This seal goes between the inset door of an indoor switchgear cabinet and the lip of its frame. It keeps dust out and stops the door rattling. Volume is 1,200 a year.

The datum is the middle of the door's flat inner face. The lip is a sheet edge 1.2 to 1.5 mm thick that follows a rectangle of 305.2 × 654.5 mm, centred on the datum. With the door locked, the edge stops 5.5 mm from the door. A hand-turned cam lock pulls the door shut, so keep the squeeze between 25 and 40%.

Fittings on the door limit the width: hinge blocks begin 159.5 mm to one side of the middle, a lock bracket ends 147 mm to the other, and a stiffener ends 319.5 mm below it. Temperatures run from −10 to 40 °C.

A gap of 5.5 mm and a squeeze of about a third call for foam 8 mm thick: the lip sinks in 2.5 mm, or 31%. Closed-cell foam suits this, since it doesn't soak up damp.

The strip is 10 mm wide and centred on the lip to within 0.2 mm, so more than 4 mm of foam lies on either side of the edge to take up errors in hanging the door. It also fits between the hinge blocks and the lock bracket, with 1.75 and 0.75 mm to spare. The second gap is the tight one, so the foam has to be stuck on against a template.

I make it as one closed frame, 315.5 × 664.5 outside, cut with a steel-rule die. Strip from a roll would waste less foam but leave joints at the corners. The corners have radii of 5 outside and 2 inside. A self-adhesive back holds it on the door.

CAD program (OpenSCAD, mm):

```openscad
// Door gasket. Foam on the door's back; the frame's lip presses it in by a third.

$fn = 96;

SKIN = 1.5;  // roof, floor and door
WIDTH = 400;
HEIGHT = 745;
STILE = 24;  // front frame beside the door
HEAD = 22;  // and above and below it
GUTTER = 24;
OPENING_X = WIDTH / 2 - STILE;
LIP_X = OPENING_X - GUTTER;
LIP_Z = HEAD + GUTTER;
GASKET_W = 10;
GASKET_T = 8;
// width, height, corner radius
GASKET_OUTSIDE = [2 * LIP_X + SKIN + GASKET_W, HEIGHT - 2 * LIP_Z + SKIN + GASKET_W, 5];
GASKET_INSIDE = [2 * LIP_X + SKIN - GASKET_W, HEIGHT - 2 * LIP_Z + SKIN - GASKET_W, 2];

module rounded_rectangle(width, height, r) {
    offset(r = r)
        square([width - 2 * r, height - 2 * r], center = true);
}

module gasket() {
    translate([0, 0, -GASKET_T])
        linear_extrude(height = GASKET_T)
            difference() {
                rounded_rectangle(GASKET_OUTSIDE[0], GASKET_OUTSIDE[1], GASKET_OUTSIDE[2]);
                rounded_rectangle(GASKET_INSIDE[0], GASKET_INSIDE[1], GASKET_INSIDE[2]);
            }
}

gasket();
```
